The rear member of a welded clean-room stand spans 1,840 mm between two legs and carries the air supply; a 150 mm square spine meets its inboard side at mid-length and may push there with 0.8 kN. From its centre, with x to the right seen from behind, y inboard and z up, M5 screws enter the top at (-440, 55), (-440, -35) and (±45, -30) for two manifolds, one reaching y = 65, and at (200, 0), (470, 0), (±730, 45), (-120, 25), (-250, -45), (-500, -45) for tube clips; the inboard side at x -708 and -652, z 45 for a regulator; the outer side at x -845 and -815, z 45 for the inlet. Covers of 120 x 54 mm close inspection openings in the outer side at x ±495, each on six M4 screws in columns 108 mm apart at 18 mm pitch; 30 a year are needed.

This is a frame member and a mounting rail in one, so I use square hollow section, 150 mm with a 6 mm wall, sawn to 1,840 mm and welded between the legs. S235 welds readily.

Strength doesn't set the section. A push of 0.8 kN at mid-span gives 800 x 1,840 / 4 = 368 N m, and over a section modulus of about 160 cm³ that is 2.3 MPa. The width comes from what meets it: the spine is 150 mm square, and one manifold reaches 65 mm from the centre line. With 9 mm outer corner radii the top is flat to 66 mm.

The fifteen M5 threads are tapped straight into the wall. Its 6 mm holds seven turns, so no nuts are needed inside the tube.

The two inspection openings are 90 x 36 mm with 10 mm corners, cut in the outer wall only. That leaves 7 mm of metal between each opening and the covers' M4 threads. An 8 mm hole at mid-length opens into the spine.

The model, in OpenSCAD:

```openscad
// Rear end tie. Tapped for the air supply and its tubes.

$fn = 96;

LEG_X = 1020;
LEG_W = 200;
TUBE = 150;
WALL = 6;
TUBE_R = 9;
COVER_X = 495;
HAND_W = 90;
HAND_H = 36;
HAND_R = 10;
VENT_D = 8;
COVER_SCREWS = [for (x = [-54, 54], y = [-18, 0, 18]) [x, y]];
END_TIE_L = 2 * LEG_X - LEG_W;
REGULATOR_X = -680;
REGULATOR_AXIS = [22, 35];
MANIFOLD_SCREW_Y = 45;
INLET_X = -830;
INLET_HOLES = [for (x = [-15, 15]) [x, -65]];
SKEW = 20;
MANIFOLD_SEATS = [[-440, 10, 0], [0, -30, -90]];  // supply manifold; second manifold, at mid-length
LEFT_SEATS = [[200, 0, 0], [470, 0, 0], [730, 45, SKEW]];
RIGHT_SEATS = [[-250, -45, 180], [-500, -45, 180], [-730, 45, 180 - SKEW]];
MIDDLE_SEATS = [[-120, 25, 0]];
FRONT = [90, 0, 0];
REAR = [-90, 0, 0];
SIDES = [-1, 1];
eps = 0.01;

module on_tie(seats) {
    for (s = seats)
        translate([s[0], s[1], TUBE / 2]) rotate([0, 0, s[2]]) children();
}

module rounded_rectangle(width, height, r) {
    offset(r = r) square([width - 2 * r, height - 2 * r], center = true);
}

// A hole through one wall, down from its outer face.
module wall_hole(d) {
    translate([0, 0, -WALL - eps]) cylinder(d = d, h = WALL + 2 * eps);
}

module rear_tie_taps(hole) {
    on_tie(MANIFOLD_SEATS)
        for (j = SIDES)
            translate([0, j * MANIFOLD_SCREW_Y, 0]) wall_hole(hole);

    translate([REGULATOR_X, TUBE / 2, TUBE / 2])
        for (i = SIDES)
            translate([i * 28, 0, -30]) rotate(REAR) wall_hole(hole);

    translate([INLET_X, -TUBE / 2, TUBE / 2 + REGULATOR_AXIS[1]]) rotate(FRONT)
        for (p = INLET_HOLES)
            translate(p) wall_hole(hole);

    on_tie(concat(LEFT_SEATS, MIDDLE_SEATS, RIGHT_SEATS)) wall_hole(hole);
}

// EN 10210 hollow section.
module tube_section(width) {
    difference() {
        rounded_rectangle(width, TUBE, TUBE_R);
        rounded_rectangle(width - 2 * WALL, TUBE - 2 * WALL, TUBE_R - WALL);
    }
}

// Hand hole and the screw holes of its cover.
module cover_opening() {
    rounded_rectangle(HAND_W, HAND_H, HAND_R);
    for (p = COVER_SCREWS)
        translate(p) circle(d = 4);
}

difference() {
    rotate([90, 0, 90])
        linear_extrude(END_TIE_L, center = true) tube_section(TUBE);

    rear_tie_taps(5);

    for (i = SIDES)
        translate([i * COVER_X, 0, 0]) rotate(FRONT)
            linear_extrude(TUBE) cover_opening();

    translate([0, TUBE / 2, 0]) rotate(REAR) wall_hole(VENT_D);
}
```
